This is the deck of a small two-wheeled robot; everything else is fixed to it. Datum: deck centre line, under the axle; Y runs to the tail, millimetres.

- Tyres: 65 across, inner faces at X ±35, axle 11.25 above the deck's top.
- Gearboxes stand on the deck. Each is held by two upright flat brackets, 9.8 wide (along Y) and 3 thick, that pass up through the deck at Y −20.8, X ±9.5 and ±31.
- Two skids at (±45.5, −126.5), with 13 mm necks.
- Sensor brackets: M3 screws at (±21.9, −124.3) and (±32.6, −115.3).
- Circuit board spacers: M3 screws at (±20.3, 20.3) and (0, −27).
- Spare openings, with nothing fixed to them yet: slots 25 x 4 along Y at (±11.6, −55.5) and (±11.6, −93.5), slots 9 x 3.2 along X at (±7.5, −113.5), M3 holes at (±9, −74) and (±20, −116), 9 mm wire holes at (±8, −34).
- Load: 20 N by hand, midway between axle and skids.
- The robot may be 210 long and 148 wide.
- Indoor use; 3,000 a year; no money for a large tool.

Every interface is a hole or slot through a flat plate, so I laser cut it from 3 mm acrylic, which needs no tool.

The hand load gives 20 x 126.5/4 = 632 Nmm. Across the 67 mm left there between and beside the long slots, that is 6.3 MPa. The most is 6.6 MPa, at Y −66, where the plate narrows and 61 mm is left; that is low enough for laser-cut edges.

The rear is 65 mm wide, which leaves 2.5 mm to each tyre. Ahead of the tyres, from Y −33, the plate may widen. The nose is 108 mm wide to hold the skids, with a 1.9 mm web outside each 13.2 mm hole.

The inner motor brackets pass through closed slots, 3.4 x 10 mm. The outer ones stand flush with the edge, so they get open notches. Screw holes are 3.2 mm. The outline's outer corners are rounded, 10 mm at the tail and 8 mm at the nose, for pupils' hands. The inner corners just ahead of the tyres, at (±32.5, −33), would be the likeliest place for a crack if they were sharp, so they are rounded 2 mm, which still leaves 2.5 mm to the tyres. The outer corners at (±54, −33) would be bare to the hand if square, and are rounded 8 mm like the nose.

CAD program (CadQuery, mm):

```python
"""Chassis."""

import cadquery as cq

SIDES = {"right": -1, "left": 1}
M3_HOLE = 3.2
PLAY = 0.2
CUT_PLAY = 0.4
BOX_WIDE = 18.5
BOX_FACE = BOX_WIDE / 2
MOUNT_X = 20.8
SHEET = 3
TIE_LONG = 16
BOX_X = TIE_LONG / 2 + SHEET + BOX_FACE
HALF_WIDE = 54
WAIST, CORNER_R, NOSE_R, INNER_R = 32.5, 10, 8, 2
TAIL_Y = 38
WING_REAR, WING_FRONT, NOSE_REAR, NOSE_SIDE, NOSE_TIP = -33, -62, -102, -137.5, -145
SLOT_X, SLOT_YS, SLOT_LONG, SLOT_WIDE = 11.6, (-55.5, -93.5), 25, 4
CROSS_SLOT, SPARE_HOLES, WIRE_HOLE, WIRE_HOLE_D = (7.5, -113.5), [(9, -74), (20, -116)], (8, -34), 9
TEE_WIDE = 9.8
TEE_SLOT_R = 0.4
SKID_X = 45.5
SKID_Y = -126.5
SKID_D = 13
SENSOR_AT = (34.3, -128.2)
SENSOR_AIM = 40
FOOT_HOLES = [(-11, -7), (-11, 7)]
POST_X = 20.3
POST_Y = 20.3
POSTS = [(-POST_X, POST_Y), (POST_X, POST_Y), (0, -27)]  # the spacers, and the place of the middle one


def sensor_frame(side):
    return cq.Location((side * SENSOR_AT[0], SENSOR_AT[1], 0), (0, 0, 1), side * SENSOR_AIM - 90)


def tee_openings(side):
    """A slot inside and a notch outside of a gearbox, with X outward from its middle."""
    openings = cq.Workplane("XY")
    for x, wide in ((-BOX_FACE - SHEET / 2, SHEET + CUT_PLAY), (BOX_FACE + SHEET, 2 * SHEET + CUT_PLAY)):
        opening = (
            cq.Workplane("XY", origin=(side * (BOX_X + x), -MOUNT_X, 0))
            .rect(wide, TEE_WIDE + PLAY)
            .extrude(SHEET)
            .edges("|Z")
            .fillet(TEE_SLOT_R)
        )
        openings = openings.add(opening)
    return openings.vals()


edge = [(WAIST, TAIL_Y), (WAIST, WING_REAR), (HALF_WIDE, WING_REAR), (HALF_WIDE, WING_FRONT), (WAIST, WING_FRONT),
        (WAIST, NOSE_REAR), (HALF_WIDE, NOSE_REAR), (HALF_WIDE, NOSE_SIDE)]
chassis = (
    cq.Workplane("XY")
    .polyline([(-x, y) for x, y in edge[::-1]] + edge)
    .threePointArc((0, NOSE_TIP), (-HALF_WIDE, NOSE_SIDE))
    .close()
    .extrude(SHEET)
)
chassis = (
    chassis.edges("|Z")
    .filter(lambda e: round(e.Center().y) in (TAIL_Y, WING_FRONT, NOSE_REAR))
    .fillet(CORNER_R)
)
chassis = (
    chassis.edges("|Z")
    .filter(lambda e: abs(e.Center().y - NOSE_SIDE) < 0.01)
    .fillet(NOSE_R)
)
for x, r in ((WAIST, INNER_R), (HALF_WIDE, NOSE_R)):  # inner and outer corners just ahead of the tyres
    chassis = (
        chassis.edges("|Z")
        .filter(lambda e: abs(e.Center().y - WING_REAR) < 0.01 and abs(abs(e.Center().x) - x) < 0.01)
        .fillet(r)
    )

for side in SIDES.values():
    for opening in tee_openings(side):
        chassis = chassis.cut(cq.Workplane(obj=opening))
    feet = [(sensor_frame(side) * cq.Location((x, y, 0))).toTuple()[0] for x, y in FOOT_HOLES]
    chassis = (
        chassis
        .pushPoints([(side * SLOT_X, y) for y in SLOT_YS]).slot2D(SLOT_LONG, SLOT_WIDE, 90).cutBlind(SHEET)
        .pushPoints([(side * CROSS_SLOT[0], CROSS_SLOT[1])]).slot2D(9, M3_HOLE).cutBlind(SHEET)
        .pushPoints([(side * WIRE_HOLE[0], WIRE_HOLE[1])]).circle(WIRE_HOLE_D / 2).cutBlind(SHEET)
        .pushPoints([(side * SKID_X, SKID_Y)]).circle((SKID_D + PLAY) / 2).cutBlind(SHEET)
        .pushPoints([(x, y) for x, y, _ in feet] + [(side * x, y) for x, y in SPARE_HOLES])
        .circle(M3_HOLE / 2).cutBlind(SHEET)
    )

result = chassis.pushPoints(POSTS).circle(M3_HOLE / 2).cutBlind(SHEET)
```
